- Under the deck of a syringe pump, this part ties the drive's two end blocks together and carries the motor.
- Datum: the left front block screw, on the deck's underside; x right, y rearward.
- Block screws: M4 at x 0 and 183, y 0 and 45.5.
- Motor: its face looks left at x 9.5, with the axis at y 23.5, 45.2 mm down. Pilot 22 mm, M3 holes on a 31 mm square. It needs 3 mm of vertical travel to tension the belt.
- Belt: passes at x −2.5 to 3.5, 20 mm wide about y 23.5.
- Four adhesive cable mounts, 12.5 mm square, sit at y 23.5, x 76.5 to 162.5.
- Load: at stall the screw gets 264 N mm; over 0.70 mm that is 375 N, forcing the blocks apart.
- Room: x −10 to 203, y −9 to 51.5, 79 mm down.
- Dry inside; 1,500 a year.

The blocks need a flat tie and the motor needs an upright face. One 3 mm sheet of 5052 aluminium, laser cut and bent once, gives both.

The flat is 199 x 58 mm and lies against the deck. The belt needs an opening at the left end, and the motor's tongue folds down from that same opening. The tongue is 26 mm wide, with a 3 mm relief slot on each side so that the bend doesn't tear the flat. The opening is 32 mm wide there, about 6 mm clear of each edge of the belt loop.

The weakest section runs through the left pair of screw holes, where 17 mm of width is left. If the plate took all 375 N as a straight pull, that is 375 / (17 x 3) = 7 MPa.

On the motor's pad, upright slots give the 3 mm of travel. The middle one is 22.5 mm wide and clears the 22 mm pilot by 0.25 mm a side. The M3 screws have only 0.2 mm a side in their 3.4 mm slots, so it is they that keep the motor from shifting sideways while the belt is tensioned.

CAD program (build123d, mm):

```python
"""Drive plate. Ties both blocks together under the deck, and carries the motor.
The brief's datum, the left front block screw, lies at x = -96.5, y = 10.5, z = 0 here; z points up."""

from build123d import *

DECK = 87
COVER_T = 1.5
DAM_T = 0.8
BED = DECK + DAM_T
LEFT = -81
RIGHT = 76
LEFT_BOLT = -15.5
RIGHT_BOLT = 10.5
BOLTS = (10.5, 56)
BOLT_HOLE = 4.5
BOLT_PLACES = [(x, y) for x in (LEFT + LEFT_BOLT, RIGHT + RIGHT_BOLT) for y in BOLTS]
SCREW_Y = 34
SCREW_Z = 16.5
CENTRES = 64
PLATE_T, PLATE_X, PLATE_Y = 3, (-103, 96), (3.5, 61.5)
MOTOR_X, MOTOR_Z, NECK, PAD, TENSION = -87, BED + SCREW_Z - CENTRES, 26, (42, 46), 3
MOTOR_HOLES = [(a, b) for a in (-15.5, 15.5) for b in (-15.5, 15.5)]  # NEMA 17
MIN = Align.MIN


def span(x0, x1, y0, y1, radius=0, mode=Mode.ADD):
    """A rectangle between two corners, in the open sketch."""
    with Locations(((x0 + x1) / 2, (y0 + y1) / 2)):
        size = abs(x1 - x0), abs(y1 - y0)
        RectangleRounded(*size, radius, mode=mode) if radius else Rectangle(*size, mode=mode)


def elbow(u, v, quarter, t):
    """The section of a square bend about (u, v), in that quarter of the circle."""
    with BuildSketch() as bend:
        Circle(2 * t)
        Circle(t, mode=Mode.SUBTRACT)
        Rectangle(2 * t, 2 * t, rotation=90 * quarter, align=MIN, mode=Mode.INTERSECT)
    return Pos(u, v) * bend.sketch


def plate_top():
    with BuildSketch() as top:
        span(*PLATE_X, *PLATE_Y, 3)
        span(PLATE_X[0], MOTOR_X + PLATE_T, SCREW_Y - NECK / 2, SCREW_Y + NECK / 2, mode=Mode.SUBTRACT)
        for s in (-1, 1):
            span(PLATE_X[0], MOTOR_X + 2 * PLATE_T, SCREW_Y + s * NECK / 2, SCREW_Y + s * (NECK / 2 + PLATE_T), mode=Mode.SUBTRACT)
        with Locations(*BOLT_PLACES):
            Circle(BOLT_HOLE / 2, mode=Mode.SUBTRACT)
    return top.sketch


def motor_pad():
    """About the motor's axis, up to the bend; the slots let the belt be tensioned."""
    with BuildSketch() as pad:
        RectangleRounded(*PAD, 3)
        span(-NECK / 2, NECK / 2, 0, DECK - COVER_T - 2 * PLATE_T - MOTOR_Z)
        SlotCenterToCenter(TENSION, 22.5, rotation=90, mode=Mode.SUBTRACT)
        with Locations(*MOTOR_HOLES):
            SlotCenterToCenter(TENSION, 3.4, rotation=90, mode=Mode.SUBTRACT)
    return pad.sketch


t = PLATE_T
with BuildPart() as plate:
    with BuildSketch():
        add(plate_top())
    with BuildSketch(Plane.YZ.offset(MOTOR_X)):
        with Locations((SCREW_Y, MOTOR_Z - DECK + COVER_T)):
            add(motor_pad())
    extrude(amount=-t)
    with BuildSketch(Plane.XZ.offset(-SCREW_Y)):
        add(elbow(MOTOR_X + t, -2 * t, 1, t))
    extrude(amount=NECK / 2, both=True)

result = plate.part
```
